The front bearing of a servo motor locates the shaft lengthwise. Its outer ring sits in an aluminium hub, and something has to hold it there from behind. Distances are from the bearing's rear face.

- Outer ring: 42 mm outside. Parts inside 24 mm diameter turn with the shaft.
- Hub: solid aluminium from 42 to 57 mm diameter. Its end face lies 0.2 mm in front of the bearing's.
- Room behind: a 59 mm bore, free for 4.3 mm before the winding's resin begins. This includes any fasteners.
- The ring must have no end play when the shaft is pushed inward. A 65 N spring pushes it the other way all the time.
- −20 °C to about 100 °C, up to 6,800 rpm, no access after assembly.
- 2,500 needed a year.

A flat ring does this, laser cut from 2 mm spring steel with no bending or machining. A stamping tool would have little to save on so simple an outline at 2,500 a year.

The bearing stands 0.2 mm proud of the hub, so the plate meets the bearing first. The screws then press on the ring, and spring steel can flex over the gap without taking a set.

This rests on the depth of the bearing's seat in the hub. The bearing is 13 mm wide but may be 0.12 mm less, which leaves only 0.08 mm of the 0.2 mm. A general tolerance of ±0.2 mm on the hub could use that up and leave the ring end play. The depth from the seat's floor to the hub's end face must therefore be held to 12.8 ±0.05 mm, so that even the narrowest bearing stands 0.03 mm proud.

The bore is 36 mm. It laps the outer ring by 3 mm all round and stays 6 mm a side clear of the turning parts. Four 3.4 mm holes for M3 screws lie on a 49 mm circle, which leaves 2 mm of hub between each thread and the bearing seat. The outside is 58 mm, 0.5 mm a side inside the bore.

With low button heads the plate and screws take 3.7 mm of the 4.3 mm. The screws need thread lock, since nobody can reach them later.

The part in build123d (millimetres):

```python
"""Clamp plate A."""

import math
from functools import cache
from build123d import *

SIZES = dict(  # frames A, B, C, D
    name=("A", "B", "C", "D"),
    stands_at=((0, 0), (2, 99), (1, 218), (-1, 372)),
    # Mounting face and shaft end, to IEC 60072
    square=(71, 89, 118, 154),
    crown=(0, 0, 4, 4),  # degrees by which each side falls away from its middle
    corner_r=(5, 6.5, 7.5, 8.5),
    flange=(8, 10, 11, 12),
    pilot_d=(60, 80, 110, 130),
    pilot_limits=((-0.007, 0.012), (-0.007, 0.012), (-0.009, 0.013), (-0.011, 0.014)),  # j6
    pilot_h=(2.5, 3, 3.5, 3.5),
    bolt_circle=(75, 100, 130, 165),
    bolt_slot=(2.5, 0, 0, 0),  # frame A also fits a circle of 80
    bolt_hole=(5.5, 7, 9, 12),
    tip_d=(11, 19, 24, 32),
    tip_limits=((0.001, 0.012), (0.002, 0.015), (0.002, 0.015), (0.002, 0.018)),  # k6
    tip=(23, 40, 50, 58),
    tip_thread=(4, 6, 8, 12),
    tip_thread_depth=(10, 16, 19, 28),  # DIN 332-D
    # Pockets inside the pilot
    rim_d=(None, 73.5, 100, 119),
    boss_z=(-2.5, 1.5, 1.5, 1.5),  # B to D: behind the shaft's shoulder, clear of a hub
    boss_d=(None, 46, 58, 62),
    boss_foot_d=(None, 48, 60, 100),
    pocket_floor=(None, 6, 7, 12),
    rib=(None, 4, 4.5, 6),
    # Body, rear housing and cover
    diagonal=(35, 44.5, 57.5, 74),  # from the axis to the floor of a corner relief
    cove_flat=(3.6, 8, 10, 8),
    cove_r=(5, 9, 4, 6),
    edge_r=(1.5, 2.5, 2, 3),
    relief=(2.5, 2.5, 3, 5),  # deeper behind the flange, for the mounting bolts
    relief_end=(26, 32, 38, 47),
    body_end=(80, 104, 112, 151),
    rear=(34, 34, 34, 9),
    cover_of=("A", "B", "C", "C"),
    cover_length=(32, 36, 35, 35),
    cover_d=(62, 80, 105, 105),
    cover_screw=(3, 4, 4, 4),
    cover_screw_length=(12, 14, 14, 14),
    cover_screw_at=((-19.5, 31), (-23.5, 39), (-31, 51.5), (-31, 51.5)),
    power_at=((-14, 41, 94.5), (-18, 50.5, 118.5), (-22, 65, 126.5), (-26, 74, 133)),
    stop_corner=(1, 2, 2, 1),  # which screw of the power receptacle has a pin on its head
    feedback_at=((13, 34.5), (10, 42.5), (6, 56), (6, 56)),
    swing=(((-290, 5), (-35, 180)),) * 3 + (((-300, 10), (-75, 100)),),  # of the power and the feedback elbow, up to a neighbour or their own stop
    tie=(3, 4, 5, 6),
    tie_length=(105, 130, 135, 150),
    tie_grip=(5, 6.5, 7.5, 8),  # thread engaged in the flange
    tie_at=((-31.5, 16.5), (-40, 21), (-52, 27.5), (-66, 36)),
    # Bearings and seal
    seal_d=(28, 35, 40, 55),
    seal_z=(2, 4, 5, 4),
    seal_width=(4, 5, 7, 7),
    collar_d=(18, 25, 30, 40),
    collar_fit=(0.02, 0.025, 0.035, 0.04),  # tight on the journal
    collar_z=(1, 0, 0, 3),  # on B and C the collar is the shoulder for a hub
    front_bearing=("6302", "6304", "6305", "6307"),  # 20,000 hours or more at the radial load and top speed
    rear_bearing=("6001", "6202", "6204", "6205"),
    wave=((0.3, 3, 5.2, 65), (0.4, 3.6, 5.4, 100), (0.5, 4, 7, 130), (0.6, 4, 7.6, 180)),  # strip, width, free height, newtons
    web_z=(None, None, 10.5, 15.5),  # inner face of the flange's wall; in A and B the hub fills the spigot
    clamp_plate=(2, 2, 2.5, 3),
    clamp_screw=(3, 3, 4, 5),
    clamp_screw_length=(8, 8, 10, 12),
    # Stator
    sheet=(0.35, 0.5, 0.5, 0.5),
    steel=("M270-35A", "M400-50A", "M400-50A", "M400-50A"),
    sheets=(117, 108, 110, 122),  # in the stator and in the rotor
    interlock=((1.5, 0.2), (1.5, 0.3), (2, 0.3), (2.5, 0.3)),  # half-sheared pegs that join the sheets to a pack: across, high
    stator_d=(64, 80, 106, 134),
    stator_bore=(40, 51, 66, 84),
    stack_end=(73.2, 96.5, 102, 114),
    tooth=(5.4, 7, 9.2, 12),
    shoe=(1.5, 1.7, 2, 2.5),
    slot_floor=(28, 35.2, 46.6, 59),
    slot_mouth=(3.2, 4, 5, 6),
    needle=(1.8, 2, 2.2, 2.6),  # room between two coils for the winding needle
    shrink_fit=(0.12, 0.14, 0.18, 0.22),  # at the least of its tolerance it still grips at about 140 C
    key_screw=((3, 5), (4, 6), (4, 6), (6, 10)),
    former_base=(1.2, 1.5, 1.8, 2),
    former_r=(0.6, 0.8, 1.2, 1.5),
    former_h=(7.4, 8.4, 10.9, 12.9),
    turns=(54, 55, 42, 33),  # they fill about half of a coil's section
    wire=(0.45, 0.56, 0.9, 1.32),
    pin_d=(0.6, 0.8, 1, 1.4),
    lead_d=(1.5, 1.5, 2, 2.6),
    header=((5, 1, 16), (5, 1, 16), (7.5, 1.8, 41), (7.5, 1.8, 41)),  # pitch, pin, amperes
    track=(1.6, 3, 5, 8),
    stub=(1.6, 2, 2.6, 3.3),  # the tracks at the pins
    track_r=(24.4, 31, 40.7, 51.5),
    plug_r=(24, 31.2, 40.7, 44),
    # Rotor
    air_gap=(0.5, 0.5, 0.7, 0.8),
    shoulder_d=(21, 27, 32, 44),
    core_bore=(16, 21, 27, 36),
    core_key=((3, 1), (3, 1), (4, 1.5), (4, 1.5)),  # a tab in the bore of each sheet: wide, high
    plate_fit=(0.04, 0.04, 0.04, 0.06),  # the stainless balance plates stay tight on a hot shaft
    neck_d=(15, 20, 26, 32),
    core_hub=(1.2, 2, 3, 4),
    bridge=(0.6, 0.8, 1, 1),
    magnet_lip=(0.9, 1, 1.1, 1.1),
    lip_reach=(1.1, 1.15, 1.25, 1.2),  # over a magnet; the mouth between two lips is sized for low cogging
    magnet_depth=(8.8, 11, 14, 17),
    magnet=(5, 6, 7.5, 9),
    magnet_length=(40.5, 53.5, 54.5, 60.5),
    # Ratings on 400 V, in air of 40 C and bolted to an aluminium plate; peak torque takes four times the lasting current
    torque=(2, 4, 8, 16),
    peak=(6.6, 13.4, 26.7, 50),
    rpm=(6800, 4000, 4000, 3600),
    amps=(2.4, 2.8, 5.6, 10),
    radial_load=(360, 720, 820, 1510),
    grams=(2000, 3700, 6900, 13000),
)
BEARINGS = {
    **{"6001": (12, 28, 8), "6202": (15, 35, 11), "6204": (20, 47, 14), "6205": (25, 52, 15)},
    **{"6302": (15, 42, 13), "6304": (20, 52, 15), "6305": (25, 62, 17), "6307": (35, 80, 21)},
}
CLEARANCE = {2.5: 2.8, 3: 3.4, 4: 4.5, 5: 5.5, 6: 6.6}
CAP_HEAD = {2.5: 4.5, 3: 5.5, 4: 7, 5: 8.5, 6: 10}
SPIGOT = 5
SPIGOT_WALL = 2.7
CORE_FIT = 0.05
LAND = 1
CLAMP_GAP = 0.2
REAR_WEB = 3.5
WAVE_GAP = 3
TEETH = 12
BALANCE_PLATE = 3
DISH = 0.4
KEYWAY_ROOM = 0.2
GLUE = 0.05
LINER = 0.25
CUFF = 2.5
STACK_SHOULDER = 1
BOARD = 1.6
TAIL_ANGLE = 7.5
POT_COVER = 2.5
HEADER_H = 16.5
PLUG_H = 9
PLUG_FOOT = 1.5
RESOLVER_L = 16
RESOLVER_PILOT = 2.5
THREAD_END = 7
EARTH_ANGLE = -45
UP = (Align.CENTER, Align.CENTER, Align.MIN)


def lean(depth, angle):
    return depth * math.tan(math.radians(angle))


def polar(r, angle):
    return r * math.cos(math.radians(angle)), r * math.sin(math.radians(angle))


def pinwheel(x, y):
    return [(x, y), (-y, x), (-x, -y), (y, -x)]


class Frame:
    """The sizes of one frame, and those that follow from them."""

    def __init__(self, k):
        self.__dict__.update({name: row[k] for name, row in SIZES.items()})
        self.half = self.square / 2
        self.pilot_mid = self.pilot_d + sum(self.pilot_limits) / 2
        self.tip_mid = self.tip_d + sum(self.tip_limits) / 2
        self.body = self.body_end - self.flange
        self.rear_end = self.body_end + self.rear
        self.front_seat_d = self.stator_d - 4
        self.body_bore = self.stator_d - 5
        self.cover_seat_d = SIZES["stator_d"][SIZES["name"].index(self.cover_of)] - 4
        self.bolts = [polar(self.bolt_circle / 2, a) for a in (45, 135, 225, 315)]
        self.lifted = self.name == "D"
        x, y = self.tie_at
        self.ties = [(x, y), (x, -y), (-x, -y), (-x, y)] if self.lifted else pinwheel(x, y)
        self.tie_seat = self.flange - self.tie_grip + self.tie_length
        self.tie_void = CLEARANCE[self.tie] + 0.3
        self.tie_pocket_r = CAP_HEAD[self.tie] / 2 + 0.6
        self.cover_screws = pinwheel(*self.cover_screw_at)
        # front bearing
        self.journal_d, self.front_d, self.front_w = BEARINGS[self.front_bearing]
        self.seal_end = self.seal_z + self.seal_width
        self.front_z = self.seal_end + LAND
        self.front_end = self.front_z + self.front_w
        self.hub_end = self.front_end - CLAMP_GAP
        self.clamp_r = self.front_d / 2 + self.clamp_screw + 0.5
        self.clamp_d = 2 * self.clamp_r + 3 * self.clamp_screw
        self.clamp_bore = self.front_d - 6
        self.hub_r = self.clamp_r + self.clamp_screw + 1
        self.clamp_screws = pinwheel(self.clamp_r, 0)
        self.clamp_grip = self.clamp_screw_length - self.clamp_plate - CLAMP_GAP
        # rear bearing, from the rear housing's front face; resolver and shaft end, from the mounting face
        self.rear_journal_d, self.rear_d, self.rear_w = BEARINGS[self.rear_bearing]
        self.deck = self.rear + SPIGOT
        self.wave_floor = self.rear - 4
        self.rear_z = self.wave_floor - WAVE_GAP - self.rear_w
        self.rear_hub_z = self.rear_z - 1
        self.rear_hole_d = min(self.rear_d - 7, 30)
        self.room_r = self.stator_d / 2 - SPIGOT_WALL
        self.earth_x, self.earth_z = 6 - self.room_r, max(self.rear_hub_z + 2, -3)
        self.resolver_z = self.body_end + self.deck - RESOLVER_PILOT
        self.shaft_end = self.resolver_z + RESOLVER_L + THREAD_END
        self.outer_earth = polar(self.cover_d / 2 - 8, EARTH_ANGLE)
        # stator
        self.stack = round(self.sheet * self.sheets, 2)
        self.stack_z = round(self.stack_end - self.stack, 2)
        self.shoe_x = self.stator_bore / 2 + self.shoe
        self.key_z = [round(self.stack_z + self.stack * k / 4) for k in (1, 3)]
        self.step_r, self.step = self.stator_d / 2 - STACK_SHOULDER, self.former_base + 0.3
        self.former_d = 2 * self.step_r - 0.6
        self.yoke_r = (self.slot_floor + self.former_d / 2) / 2
        self.cap = CUFF + self.former_r
        self.coil_span = self.shoe_x + 2 * LINER + GLUE, self.slot_floor - LINER
        self.guard_h = round(self.cap + self.coil_build(self.coil_span[0]) + 0.3, 1)
        self.wall_r = self.slot_floor + self.former_base
        self.pin_r = round((self.stator_bore / 2 + self.shoe_x / math.cos(math.radians(TAIL_ANGLE))) / 2, 2)
        self.board_z = self.stack_end + self.former_h
        self.board_d = 2 * self.slot_floor + 1.2
        self.board_bore = round(2 * polar(self.pin_r, TAIL_ANGLE)[0] - self.stub - 1.2, 1)
        self.bead_r = self.slot_floor - self.needle / 2
        self.pot_end = self.board_z + BOARD + POT_COVER
        self.pot_r = min(self.body_bore / 2 - 0.2, self.wall_r + 0.8)
        self.header_end = self.board_z + BOARD + HEADER_H
        self.plug_z = self.header_end if self.lifted else self.rear_end - REAR_WEB - PLUG_FOOT - PLUG_H  # on the housing it stops short of the header's floor
        self.spigot_bored = self.pot_r > self.room_r - 1
        # rotor
        self.rotor_d = self.stator_bore - 2 * self.air_gap
        self.magnet_top = self.rotor_d / 2 - self.magnet_lip - self.magnet**2 / 4 / self.rotor_d
        self.pole_r = round(self.rotor_d / 2 - 0.45 * self.magnet_depth, 1)
        self.plate_z = self.stack_z - BALANCE_PLATE + DISH
        self.plate_bore = self.core_bore + CORE_FIT - self.plate_fit
        self.dish_r = self.pole_r + self.interlock[0] / 2 + 0.5
        self.keyway_floor = self.core_bore / 2 - self.core_key[1] - KEYWAY_ROOM

    def half_slot(self, x):
        """Half a tooth pitch, x from the axis."""
        return lean(x, 180 / TEETH)

    def coil_build(self, x):
        """How thick a coil is, x from the axis."""
        return self.half_slot(x) - self.needle / 2 - self.tooth / 2 - LINER


A, B, C, D = (Frame(k) for k in range(4))


@cache
def make_clamp_plate(f):
    with BuildPart() as plate:
        Cylinder(f.clamp_d / 2, f.clamp_plate, align=UP)
        Hole(f.clamp_bore / 2)
        with Locations(f.clamp_screws):
            Hole(CLEARANCE[f.clamp_screw] / 2)
    return plate.part


result = make_clamp_plate(A)
```
